Each swinging wheel arm of a tracked robot needs a bearing housing at its pivot. The arm is 15 mm structural steel plate with a 36 mm hole. The datum is the arm's mid-plane.

- Two bought bushes, 20 mm inside and 23 mm outside, enter from both ends by 15 mm. They need an H7 seat. Their flanges are 30 mm across and 1.5 mm thick.
- Thrust washers face the flanges at ±22.5 mm. Keep 0.3 mm of end play in total.
- An O-ring, 30 mm bore and 2 mm cord, lies round each flange and seals against the housing's end face.

When the robot turns on a crest, the pivot takes 285 N m of tilting. Slurry surrounds it. The housing never leaves the arm. 12 per robot, 600 a year.

Tilting is the hard load, so the bushes should stand as far apart as the washers allow. 45 mm less two flanges and the play leaves a length of 41.7 mm. The bushes' middles are then 26.7 mm apart and take 285 / 0.0267 = 10.7 kN each, about 36 MPa on 20 × 15 mm.

The piece is turned from S355 bar, which welds to the arm. One end is 35.7 mm across and slips through the 36 mm hole. The other is 39 mm, and its shoulder stops against the plate, which centres the boss on the arm. Fillet welds on both faces carry the moment.

Both end faces are wide enough for the O-ring, which is 34 mm outside. The bore is left small and finished to 23 mm H7 after welding, in one pass for both bushes. A 1.5 mm chamfer leads them in.

The part in CadQuery (millimetres):

```python
"""Pivot boss."""

import cadquery as cq

PLATE_GAP = 48
HALF_GAP = PLATE_GAP / 2
ARM_T = 15
ARM_BORE = 36
BUSH_SEAT = 23
BUSH_WALL = 1.5
THRUST_WASHER = (38, 12.5, 1.5)
PIVOT_PLAY = 0.3
SLEEVE_HALF = HALF_GAP - THRUST_WASHER[2]
BOSS_HALF = SLEEVE_HALF - BUSH_WALL - PIVOT_PLAY / 2

seat, collar = ARM_BORE / 2 - 0.15, ARM_BORE / 2 + 1.5

result = (
    cq.Workplane("XY")
    .workplane(offset=-BOSS_HALF)
    .circle(seat)
    .extrude(BOSS_HALF + ARM_T / 2)
    .faces(">Z")
    .workplane()
    .circle(collar)
    .extrude(BOSS_HALF - ARM_T / 2)
    .faces("<Z or >Z")
    .edges()
    .chamfer(0.5)
    .faces(">Z")
    .workplane()
    .hole(BUSH_SEAT)
    .faces("<Z or >Z")
    .edges(cq.selectors.RadiusNthSelector(0))
    .chamfer(BUSH_WALL)
)
```
